We squeeze a transformer's lower yoke between a front and a back clamp, and one design has to serve both. Take x from the core's middle and z from the floor.

The yoke is 526 mm long, spans z 58 to 144, and has 4 mm of packing on each face. M8 studs cross it at x 0 and ±215, z 101. Their insulating tubes, 11 mm across, reach into the clamp, and washers bear on its outside, 18 mm across at the front and 24 mm at the back.

The clamp stands on two steel feet at z 57, whose webs are at x ±219, and is joined permanently to feet or lugs. Three coils rest on its top edge at z 143, through sills 150 mm long at x 0 and ±220. The back clamp also holds the M8 earth stud at x 289, z 101.

For strength, put half the unit's 378 kg, 1,850 N, on each clamp. Quantity: 1,200 a year.

A flat plate on edge can both press the yoke and bridge the 438 mm between the feet. It is 4.76 mm S235, laser-cut, then zinc-plated after the feet or lugs are welded on.

Its 86 mm height fills the space from feet to sills and covers all but the yoke's top millimetre. Even with the whole 1,850 N at mid-span, the moment is 1,850 × 438 / 4 = 203,000 N mm. The section at the middle stud hole has about 5,850 mm³, so it sees 35 MPa.

The stud holes are 12 mm: they clear the 11 mm tubes and leave a seat of at least 3 mm all round under the washers. They lie 1 mm above the plate's middle because the yoke sits 1 mm higher than the clamp.

At 606 mm long, the plate runs 40 mm past each end of the core. That places the 9 mm earth hole 26 mm beyond the core. A second hole at the other end lets either face point outward.

The model, in build123d:

```python
"""Lower clamp, drawn lying flat: x is the brief's, and y runs up from the plate's middle, which stands at z 100."""

from build123d import *

PLATE = 4.76
LINER, CORNER = 1, 1.5                      # aramid board between feet and yoke, and broken corners
M8_HOLE = 9
BOLT_X = 215
BOLT_HOLE = 12
BOLTS = (-BOLT_X, 0, BOLT_X)
CLAMP_L, CLAMP_H = 606, 86
EARTH_X = 289                               # one end hole takes the M8 earth stud
LOWER_CLAMP_HOLES = [(x, LINER, BOLT_HOLE) for x in BOLTS] + [(x, LINER, M8_HOLE) for x in (-EARTH_X, EARTH_X)]


def opening(d, travel=0):
    with BuildSketch() as hole:
        SlotCenterToCenter(travel, d) if travel else Circle(d / 2)
    return hole.sketch


length = CLAMP_L
width = CLAMP_H
thickness = PLATE
holes = LOWER_CLAMP_HOLES
corner = CORNER

with BuildPart() as plate:
    with BuildSketch() as blank:
        Rectangle(length, width)
        if corner:
            fillet(blank.vertices(), corner)
        for x, y, *size in holes:
            add(Pos(x, y) * opening(*size), mode=Mode.SUBTRACT)
    extrude(amount=thickness)

result = plate.part
```
